The cord end of a rack power strip needs a closure that carries the supply cord and takes a 156 N pull on it. It fills x = 0 to 46 mm of a housing 56 mm wide and 43 mm deep, with y measured back from the face and z from one side.

The cord's bushing snaps into a double-D hole, 27.8 mm across and 25 mm over flats, centred at y = 22, z = 28. The front channel starts at x = 46.5; behind it a spacer tapped M3 ends at y = 9.2, at x = 54, z = 28. The rear cover, 53.6 mm wide inside, has countersunk M3 holes in both sides at x = 7.5, y = 28.5 and at x = 31, y = 12.5. An M4 clinch nut for an outside earth screw needs a 5.4 mm hole in the end. An M4 stud, welded inside the face at x = 37, z = 44, takes the lead that bonds the cap to the cord's earth. Dry indoor use; 4,000 a year.

The cap must pass the cord's pull into both halves of the housing. It is punched and folded from 1.2 mm galvanised steel DX51D and powder coated, with its earth points left bare.

One bend joins the face to the end wall. Each has a tab folded in at both sides, with its outer face 26.65 mm from the middle, which leaves the rear cover 0.15 mm at each side in bare sheet. Powder of some 0.07 mm on both tab and cover takes up all but 0.01 mm of that, so the cover goes on snugly, and its sides must spring a little where the paint is thicker. The four tabs are tapped for the cover's screws, through drawn collars that deepen the thread to 2.3 mm.

A lip 16 mm wide steps back from the face's edge and runs in behind the front channel. It lands on the spacer at y = 9.2 and has a 3.6 mm hole for the screw. That ties the cap to the front channel before the cover goes on, so the cord can be wired with the housing open.

The earth screw's hole is at y = 9, z = 48, in the corner that the bushing leaves free.

The model, in CadQuery:

```python
"""Cord cap."""

import math

import cadquery as cq

HEIGHT = 56
DEPTH = 43
MID = HEIGHT / 2
T, R = 1.2, 1  # sheet and inner bend radius
BEND = T + R
CAP = 46
NEST = 0.15  # play at each side between the rear channel and what it laps
SIDE = MID - T - NEST
FRONT_LEG = 19
SEAM_Y = 12.5
END_TAB, FACE_TAB = (28.5, 15, 13, 7.5), (31, 18, FRONT_LEG, SEAM_Y)  # middle, width, length, screw
RELIEF, RELIEF_PAST = 1.5, 0.6
LIP_W, LIP_L, LIP_SPACER, LIP_SCREW, LIP_HOLE = 16, 15, 8, CAP + 8, 3.6  # the cap's lip reaches in behind the front channel and is screwed to it
COLLAR_D, COLLAR_H, CLINCH_HOLE = 3, 1.1, 5.4  # for M3 screws; for M4 clinch nuts
GLAND_AT = (22, MID)
GLAND_D = 27.8
GLAND_FLATS = 25
EARTH_SCREW_AT = (9, 48)
LOW = (True, True, False)
X, Y, Z = cq.Vector(1, 0, 0), cq.Vector(0, 1, 0), cq.Vector(0, 0, 1)


def facing(way, x, y, z):
    """The place of a piece whose z axis points that way."""
    return cq.Plane((x, y, z), xDir=Y if way.x else X, normal=way)


def rear(x, z, y=T):
    return facing(Y, x, y, z)


def flange(corner, out, up, width, length):
    """A right-angle bend and its leg: the sheet runs "out" to the outer corner, the leg goes "up"."""
    s = math.sqrt(0.5)
    profile = (
        cq.Workplane(cq.Plane(corner, xDir=out, normal=out.cross(up)))
        .moveTo(-BEND, 0)
        .threePointArc((-BEND + BEND * s, BEND - BEND * s), (0, BEND))
    )
    if length > BEND:
        profile = profile.lineTo(0, length).lineTo(-T, length)
    return (
        profile.lineTo(-T, BEND)
        .threePointArc((-BEND + R * s, BEND - R * s), (-BEND, T))
        .close()
        .extrude(width / 2, both=True)
    )


def collared(part, places):
    """The sheet with a drawn collar behind each place on its face, for a thread."""
    for place in places:
        part = part.union(cq.Workplane(place).circle((COLLAR_D + T) / 2).extrude(-(T + COLLAR_H)))
        part = part.cut(cq.Workplane(place).circle(COLLAR_D / 2).extrude(-(T + COLLAR_H)))
    return part


def tabbed_wall(length, tab, radius=0):
    """A wall of the full height beyond a bend, with a tapped tab folded in at each side."""
    middle, width, tab_l, screw = tab
    root = SIDE - BEND
    wall = (
        cq.Workplane("XY")
        .box(length - BEND, HEIGHT, T, centered=(False, True, False))
        .translate((BEND, 0, 0))
    )
    if radius:
        wall = wall.edges("|Z and >X").fillet(radius)
    notches = (
        cq.Workplane("XY")
        .pushPoints([(middle, -MID), (middle, MID)])
        .rect(width + 2 * RELIEF, 2 * (MID - root + RELIEF_PAST))
        .extrude(T)
    )
    wall = wall.cut(notches).union(cq.Workplane("XY").center(middle, 0).rect(width, 2 * root).extrude(T))
    for side in (-1, 1):
        wall = wall.union(flange((middle, side * SIDE, 0), Y * side, Z, width, tab_l))
    return collared(wall, [facing(Y * side, middle, side * SIDE, screw) for side in (-1, 1)])


def end_wall():
    notch = cq.Workplane("XY", origin=(DEPTH, 0, 0)).box(2 * T, LIP_W, T, centered=LOW)
    return tabbed_wall(DEPTH, END_TAB, BEND).cut(notch)


def gland_hole():
    place = facing(X, 0, *GLAND_AT)
    flats = cq.Workplane(place).rect(GLAND_FLATS, GLAND_D).extrude(T)
    return cq.Workplane(place).circle(GLAND_D / 2).extrude(T).intersect(flats)


lip_y = LIP_SPACER + 2 * T
face = tabbed_wall(CAP, FACE_TAB).val().moved(cq.Location(rear(0, MID, 0)))
end = end_wall().val().moved(cq.Location(facing(X, 0, 0, MID)))

cap = (
    cq.Workplane(obj=face)
    .cut(
        cq.Workplane(rear(CAP, MID, 0))
        .box(2 * (BEND + RELIEF_PAST), LIP_W + 2 * RELIEF, T, centered=LOW)
    )
    .union(
        cq.Workplane(rear(CAP - BEND - RELIEF_PAST / 2, MID, 0))
        .box(RELIEF_PAST, LIP_W, T, centered=LOW)
    )
    .union(flange((CAP, 0, MID), X, Y, LIP_W, lip_y - BEND))
    .union(flange((CAP - T, lip_y, MID), Y, X, LIP_W, LIP_L))
    .cut(cq.Workplane(rear(LIP_SCREW, MID, lip_y)).circle(LIP_HOLE / 2).extrude(-T))
    .union(flange((0, 0, MID), -X, Y, HEIGHT, BEND))
    .union(cq.Workplane(obj=end))
    .cut(gland_hole())
    .cut(cq.Workplane(facing(-X, 0, *EARTH_SCREW_AT)).circle(CLINCH_HOLE / 2).extrude(-T))
)

result = cap
```
